A plastic ring nut clamps a switch to a painted cabinet door. This part lies between nut and door, and spreads the clamping force on the paint.

Measured from the barrel's axis:
- The door's hole is 22.3 mm across, with a keyway.
- The barrel is 22.1 mm across at the door and 21.9 mm over its thread. The ring goes on over it from behind.
- A key on the barrel, 3 mm wide, reaches out to radius 12.8 mm and ends 3 mm behind the door's front face. Doors are 1 to 6 mm thick, so on thin ones it stands through.
- The nut bears between radii 13.1 and 16.8 mm. Its flange is 1.2 mm thick, and fingers or a spanner grip it behind that.
- On a 6 mm door, 1.2 mm is left for this part's thickness under the nut. With more, the nut would be in the way of the switch body, which sits against the barrel's rear end.
- Nothing may reach beyond radius 27 mm.

Yearly need: 100,000.

The nut alone would press on about 350 mm² of paint. A flat ring 37 mm across with a 22.4 mm bore offers about 680 mm², nearly twice as much. It is 1 mm thick and moulded in glass-filled polyamide.

A slot 3.3 mm wide runs from the bore to radius 13.05 mm and lets the ring pass the key with 0.15 mm a side. On sheet thinner than 3 mm the key also keeps the ring from turning with the nut, so the nut slides on plastic and not on paint.

Eight lugs, 2.2 mm high, stand round the nut's flange with 0.2 mm of clearance. They are on the nut's side only, so the face toward the door stays flat and the mould needs no slides.

CAD program (FreeCAD, mm):

```python
"""Thrust ring."""

import math

import FreeCAD as App
import Part
from FreeCAD import Vector

PLAY = 0.15  # a side, between mouldings that run in each other
ROOT_D = 22.1
KEY_W = 3
KEY_R = 12.9
THRUST_R, THRUST_T, THRUST_ANGLE, THRUST_LUGS, THRUST_LUG_W, THRUST_LUG_H = 18.5, 1, 5, 8, 4.4, 2.2
NUT_R = 16.7

ORIGIN = Vector(0, 0, 0)
Z_AXIS = Vector(0, 0, 1)

key_slot = Part.makeBox(
    KEY_W + 2 * PLAY, KEY_R + PLAY, THRUST_T, Vector(-KEY_W / 2 - PLAY, 0, 0)
).rotated(ORIGIN, Z_AXIS, -THRUST_ANGLE)
ring = Part.makeCylinder(THRUST_R, THRUST_T)
ring = ring.cut(Part.makeCylinder(ROOT_D / 2 + PLAY, THRUST_T))
ring = ring.cut(key_slot)  # clears the key

# One lug, with 1 degree of draft on every side face
top = THRUST_T + THRUST_LUG_H
inset = THRUST_LUG_H * math.tan(math.radians(1))
base = Vector(0, 0, THRUST_T)
rim = Part.makeCone(THRUST_R, THRUST_R - inset, THRUST_LUG_H, base).cut(
    Part.makeCone(NUT_R + 0.3, NUT_R + 0.3 + inset, THRUST_LUG_H, base)
)
profile = Part.makePolygon([
    Vector(-THRUST_LUG_W / 2, 0, THRUST_T),
    Vector(THRUST_LUG_W / 2, 0, THRUST_T),
    Vector(THRUST_LUG_W / 2 - inset, 0, top),
    Vector(-THRUST_LUG_W / 2 + inset, 0, top),
    Vector(-THRUST_LUG_W / 2, 0, THRUST_T),
])
lug = Part.Face(profile).extrude(Vector(0, THRUST_R + 3, 0)).common(rim)

lugs = [lug.rotated(ORIGIN, Z_AXIS, i * 360 / THRUST_LUGS) for i in range(THRUST_LUGS)]
ring = ring.multiFuse(lugs).removeSplitter()

result = ring
Part.show(result)
```
